- A finger-turned dial that sets motor speed on a handheld tool.
- Datum: the end of the potentiometer's shaft, outward positive.
- Shaft: Ø6 with a flat, 4.5 across, flat for the last 7 mm. The potentiometer's body starts at -8.2.
- Housing: the dial sits in a round well of Ø16.5, whose inner end is at +1.8. The well's wall is Ø19 outside. The dial is laid on the shaft before the housing closes over it, and must not fall out afterwards.
- Nothing may stand higher than +10, so that the hand clears it.
- Turns 150° each way against 15 N mm. The setting must be visible.
- Gloved fingers; wiped with 70% ethanol.
- 20,000 pieces a year.

Retention comes first, since a press fit alone could be pulled off. The dial therefore has a flange of Ø18.4 behind the Ø16 body. It cannot pass the 16.5 well, and lies 0.3 behind the well's inner end, so it turns freely.

ABS moulds this in a straight pull. The D-shaped bore is 5.92 for the 6 mm shaft, a light press 6 mm long, and the hub ends 2.2 short of the potentiometer. The body is cored from behind to a 1.8 mm face, and a small core above the shaft's end thins the middle too, so the face does not sink.

On top stands a bar, 14 long, 2.4 wide and 4.5 high. Two fingertips at its ends need only 15 / 14 = 1.1 N each. Its top is at +8.3, within the limit. A 0.8 mm groove along one half of the bar marks the setting.

The part in build123d (millimetres):

```python
"""Speed dial. Z points outward from the round face under the finger bar, which lies at +3.8 from the end of the potentiometer's shaft."""

from math import radians, tan
from build123d import *

DOWN = (Align.CENTER, Align.CENTER, Align.MAX)
RIB = 1.2
DRAFT = 0.6
SLOPE = tan(radians(DRAFT))
BOARD_Y = 5.8
POT_L = 15
DIAL_D = 16
DIAL_H = 3.5
DIAL_Y = 13
DIAL_BAR = (14, 2.4, 4.5)


def turned(*profile):
    """A solid about Z from (radius, z) corners."""
    with BuildPart() as body:
        with BuildSketch(Plane.XZ):
            Polygon(*profile, align=None)
        revolve(axis=Axis.Z)
    return body.part


def post(d, z0, z1):
    """A round boss or core pin: d across at z0, and thicker by its draft at z1."""
    return turned((0, z0), (d / 2, z0), (d / 2 + abs(z1 - z0) * SLOPE, z1), (0, z1))


def flatted_shaft(d, length):
    """The potentiometer's 6 mm D shaft, down from its end."""
    with BuildPart() as shaft:
        Cylinder(d / 2, length, align=DOWN)
        with Locations((0, d / 2)):
            Box(d, 3, 7, align=DOWN, mode=Mode.SUBTRACT)
    return shaft.part


r, seat = DIAL_D / 2, POT_L - BOARD_Y - DIAL_Y
with BuildPart() as dial:
    add(turned((0, 0), (r - 0.8, 0), (r - 0.2, -0.6), (r, RIB - DIAL_H), (r + RIB - 0.1, RIB - DIAL_H), (r + RIB, -DIAL_H),  # the flange keeps it behind the shell
               (r - 1.6, -DIAL_H), (r - 1.8, -1.8), (4.5, -1.8), (4.4, seat - 6), (0, seat - 6)))
    with Locations((0, 0, seat)):
        add(flatted_shaft(5.92, 6), mode=Mode.SUBTRACT)
        add(post(2.7, -seat - 1.8, 0), mode=Mode.SUBTRACT)
    with BuildSketch():  # finger bar
        SlotOverall(*DIAL_BAR[:2], rotation=90)
    extrude(amount=DIAL_BAR[2], taper=DRAFT)
    with Locations((0, -4, DIAL_BAR[2])):  # pointer
        Box(0.8, 4, 0.8, mode=Mode.SUBTRACT)

result = dial.part
```
